Under the platform of a patrol robot's camera head, a NEMA 17 motor (42.3 mm square, four M3 on 31 mm, 22 mm pilot) turns the head through a toothed belt, and this part carries it. From the head's turning axis and the platform's top, the motor's shaft is 47.6 mm ahead and its face 51 mm down, with the shaft pointing up. The bracket around it has cheeks 82 mm apart inside, each with two 4 mm holes 68 mm down, 38 and 62 mm ahead. On the axis, the core of a slip ring with two flats 5 mm apart must be kept from turning; the rotating pulley above ends 47 mm down. The belt pulls with up to 82 N and has to be tensioned at assembly. Each robot needs one, so 100 a year.

Belt tension is the main demand, so the whole shelf can shift. M3 screws hold it through the bracket's 4 mm holes, which gives 0.5 mm each way. The motor's own holes are 3.8 mm and its pilot hole 23 mm, for a little more.

The shape is a channel of 3 mm 5052, laser-cut and bent, 82 mm wide to fit between the cheeks. Its sides reach 28 mm down and carry tapped M3 holes, so there are no nuts to hold in a narrow place. The motor hangs under the web, and its screws come from above before the shelf goes in. An 82 N pull is little for two sides with two screws each.

A tongue 16 mm wide runs back from the web to the turning axis. It ends in an open fork with a 5.2 mm slot, which slides over the slip ring's flats as the shelf goes in. Its top is 48 mm down, 1 mm below the pulley.

CAD program (FreeCAD, mm):

```python
"""Motor shelf."""

import FreeCAD as App
import Part
from FreeCAD import Vector

X = Vector(1, 0, 0)
SIDES = (-1, 1)
BEND_RADIUS = {2: 2, 3: 4, 4: 5}  # inside radius by sheet thickness
PLATE = 3
END_PLAY = 0.2
NECK_HALF = 44
SLIP_RING_FLATS = 5
SHELF_Z = -51
SHELF_SCREWS = [(-62, -68), (-38, -68)]
BELT_CENTRES = 47.6
NEMA_HOLES = 31
NEMA_PILOT = 22


def grid(width, height, z=0):
    """The four corners of a centred rectangle."""
    return [Vector(sx * width / 2, sy * height / 2, z) for sx in SIDES for sy in SIDES]


def bent_block(half, front, back, bottom, top, radius):
    """A block across x with its two upper long edges rounded."""
    block = Part.makeBox(2 * half, back - front, top - bottom, Vector(-half, front, bottom))
    bends = [e for e in block.Edges
             if abs(e.CenterOfMass.z - top) < 0.01 and abs(abs(e.CenterOfMass.x) - half) < 0.01]
    return block.makeFillet(radius, bends)


def cross_holes(d, places, half):
    """Holes along x through both cheeks, at (y, z)."""
    return [Part.makeCylinder(d / 2, 2 * half, Vector(-half, y, z), X) for y, z in places]


def motor_seat(centre, t):
    """NEMA 17 face: pilot and screws, with play to set the belt's tension."""
    pilot = Part.makeCylinder((NEMA_PILOT + 1) / 2, t, centre)
    return [pilot] + [Part.makeCylinder(3.8 / 2, t, centre + p) for p in grid(NEMA_HOLES, NEMA_HOLES)]


PAN_MOTOR = Vector(0, -BELT_CENTRES, SHELF_Z)

half, top = NECK_HALF - PLATE, SHELF_Z + PLATE
front, back = -BELT_CENTRES - 23, -BELT_CENTRES + 22
bottom = top - 28
radius = BEND_RADIUS[PLATE]

shelf = bent_block(half, front, back, bottom, top, radius + PLATE)
shelf = shelf.cut(bent_block(half - PLATE, front - 1, back + 1, bottom - 1, SHELF_Z, radius))
cheek_corners = [e for e in shelf.Edges
                 if abs(e.CenterOfMass.z - bottom) < 0.01 and abs(e.Length - PLATE) < 0.01]
shelf = shelf.makeFillet(4, cheek_corners)
shelf = shelf.cut(cross_holes(3, SHELF_SCREWS, half) + motor_seat(PAN_MOTOR, PLATE))

jaw = (SLIP_RING_FLATS + END_PLAY) / 2  # a fork holds the slip ring's core still
fork = Part.makeBox(16, 5 - back, PLATE, Vector(-8, back, SHELF_Z))
fork = fork.cut(Part.makeBox(2 * jaw, 13, PLATE + 2, Vector(-jaw, -7, SHELF_Z - 1)))
upright = [e for e in fork.Edges if e.BoundBox.ZLength > PLATE - 0.01 and e.CenterOfMass.y > back + 1]
fork = fork.makeFillet(2, [e for e in upright if abs(e.CenterOfMass.x) > 7])
jaw_edges = [e for e in fork.Edges
             if abs(e.Length - PLATE) < 0.01 and e.BoundBox.ZLength > PLATE - 0.01
             and abs(abs(e.CenterOfMass.x) - jaw) < 0.01]
fork = fork.makeFillet(1, jaw_edges)

result = shelf.fuse(fork).removeSplitter()
Part.show(result)
```
